Between a corkscrew's handle and its worm sits this short link, which turns on a pin across a 3.65 mm gap in the handle and passes on a 450 N pull. Along the pull axis from that pin, the worm's Ø2.6 wire arrives straight and begins to bend at 11.5 mm. Beside that axis, and running along it, a flat leaf spring, 3.35 mm wide and about 26 N/mm, rests 2.8 mm from the pin's axis when the worm is folded; it can give way by 1.3 mm, and through it this part must hold the worm both folded and about 90° open. The pin is Ø2.8, and 300,000 links are needed each year, for wet use.

Holding two positions 90° apart against a flat spring calls for a square heel. Its side stands 2.75 mm from the pin and its end 3.0 mm, while the corner, rounded to 0.25 mm, reaches 4.0 mm. The spring gives way by about 1.2 mm as the corner passes, and then drops onto a flat.

The link is cold-formed from C45 and cross-drilled at 2.9 mm. The heel is 5.5 mm wide and 3.5 mm thick, which leaves 0.15 mm in the gap, so the handle's walls guide it. From there a round stem of 3.5 mm runs to 10.5 mm, just short of the wire's bend.

The wire sits 5 mm deep in a 2.65 mm socket and is copper-brazed: 450 / (π × 2.6 × 5) = 11 MPa in the joint. The thin wall round it carries 450 / 4.1 = 110 MPa. Link and worm are then hardened together and nickel plated.

The model, in FreeCAD:

```python
"""Worm shank."""

import FreeCAD as App
import Part
from FreeCAD import Vector

SNUG_D = 2.9
SHANK_D, SHANK_END = 3.5, 10.5
HEEL, HEEL_W, HEEL_L, HEEL_R = 3, 5.5, 6, 0.25  # the leaf holds the worm by the side or the end of this block
SOCKET_D, SOCKET_L = 2.65, 5  # the wire is brazed in

X = Vector(1, 0, 0)

heel = Part.makeBox(HEEL_L, HEEL_W, SHANK_D, Vector(-HEEL, -HEEL_W / 2, -SHANK_D / 2))
end_edges = [
    e
    for e in heel.Edges
    if abs(e.CenterOfMass.x + HEEL) < 1e-6 and abs(e.CenterOfMass.z) < 1e-6
]
heel = heel.makeFillet(HEEL_R, end_edges)

shank = Part.makeCylinder(
    SHANK_D / 2, SHANK_END - (HEEL_L - HEEL), Vector(HEEL_L - HEEL, 0, 0), X
)

socket = Part.makeCylinder(SOCKET_D / 2, SOCKET_L, Vector(SHANK_END - SOCKET_L, 0, 0), X)

snug = Part.makeCylinder(SNUG_D / 2, 2 * SHANK_D, Vector(0, 0, -SHANK_D))

result = heel.fuse(shank).cut(socket).cut(snug)
Part.show(result)
```
